- Holds a small ultrasonic sensor board upright on a robot's deck, facing outward.
- Datum: the board's back face at mid-width, on the deck; y runs backward.
- Board: 45 mm wide, 20 mm high, 1.6 mm thick. Its two lower 2 mm holes are 41 mm apart and 2 mm above its lower edge; 1.7 mm tapping screws are to hand.
- Four pins hang down at y = 4, reaching 6 mm past the board's lower edge. A plug, 10.2 x 2.5 mm, is pushed onto them from under the deck, through an 11.5 x 4 mm opening centred there.
- Deck bolts: M3, at x = ±8.5, y = 8.
- Students will knock the board's top edge: allow 10 N.
- Outdoors in dry weather; 300 a year.

At 300 a year, and with a ledge, posts and a window in one small block, I print it in PA12 powder; no tool is needed.

The board stands on a 1.5 mm ledge and is screwed to a post behind each lower corner. The posts are 7 mm deep and 6.5 mm high, with 1.3 mm pilot holes for the tapping screws. Between them the foot is only a flat tongue, 24 mm wide and 2.5 mm thick, which leaves the pins and bolt heads free.

The tongue has the same 11.5 x 4 mm window as the deck, with its mouths chamfered by 0.3 mm to lead the plug in. The plug has about 0.7 mm of room on every side.

The posts stiffen the tongue beside the window, so the weak sections are its two joints to the posts, each 7 mm long and 2.5 mm thick. A 10 N knock at 21.5 mm height gives 215 N mm, which twists each joint with 108 N mm, or about 9 MPa in shear. Behind the posts it bends the 17.2 mm of width left across the bolt holes, at 12 MPa. PA12 holds about 42 MPa across its layers, and some 24 MPa in shear.

CAD program (CadQuery, mm):

```python
"""Ranger foot. The header's pins go down through a window in the tongue, and their plug comes up into it from under the deck."""

import cadquery as cq

M3_CLEAR = 3.4
LEAD_IN = 0.3
PCB = 1.6
RANGER_HOLES = 41
LEDGE = 1.5
CORNER_IN = 2
PIN_Y = 4
PLUG_WINDOW = (11.5, 4, 1)
FOOT_BASE, POST_DEPTH, POST_HEIGHT, POST_EDGE, PILOT_D = 2.5, 7, 6.5, 2.5, 1.3
FOOT_SCREWS = 17
FOOT_EDGE = 3.5
RANGER_SCREW_Y = 8


def board_foot(hole_spacing, screw_y):
    """A ledge under the board's edge, a post behind each of its lower corners, and between them a tongue for the two bolts."""
    length, tongue, rearward = hole_spacing + 2 * POST_EDGE, FOOT_SCREWS + 2 * FOOT_EDGE, (True, False, False)
    posts = (
        cq.Workplane("XY")
        .box(length, POST_DEPTH, POST_HEIGHT, centered=rearward)
        .cut(cq.Workplane("XY").box(tongue, POST_DEPTH, POST_HEIGHT, centered=rearward))
    )
    base = (
        cq.Workplane("XY")
        .box(tongue, screw_y + FOOT_EDGE, FOOT_BASE, centered=rearward)
        .edges("|Z and >Y")
        .fillet(1)
    )
    ledge = cq.Workplane("XY", origin=(0, -PCB, 0)).box(length, PCB, LEDGE, centered=rearward)
    pilots = (
        cq.Workplane("XZ", origin=(0, 0, LEDGE + CORNER_IN))
        .rarray(hole_spacing, 1, 2, 1)
        .circle(PILOT_D / 2)
        .extrude(-POST_DEPTH)
    )
    bolts = (
        cq.Workplane("XY", origin=(0, screw_y, 0))
        .rarray(FOOT_SCREWS, 1, 2, 1)
        .circle(M3_CLEAR / 2)
        .extrude(FOOT_BASE)
    )
    return posts.union(base).union(ledge).cut(pilots).cut(bolts)


blank = board_foot(RANGER_HOLES, RANGER_SCREW_Y)
width, depth, radius = PLUG_WINDOW
window = (
    cq.Workplane("XY", origin=(0, PIN_Y, 0))
    .box(width, depth, FOOT_BASE, centered=(True, True, False))
    .edges("|Z")
    .fillet(radius)
)
mouths = cq.selectors.BoxSelector(
    (-width / 2 - 0.1, PIN_Y - depth / 2 - 0.1, -0.1),
    (width / 2 + 0.1, PIN_Y + depth / 2 + 0.1, FOOT_BASE + 0.1),
)
foot = blank.cut(window).edges(mouths).edges("not |Z").chamfer(LEAD_IN)

result = foot
```
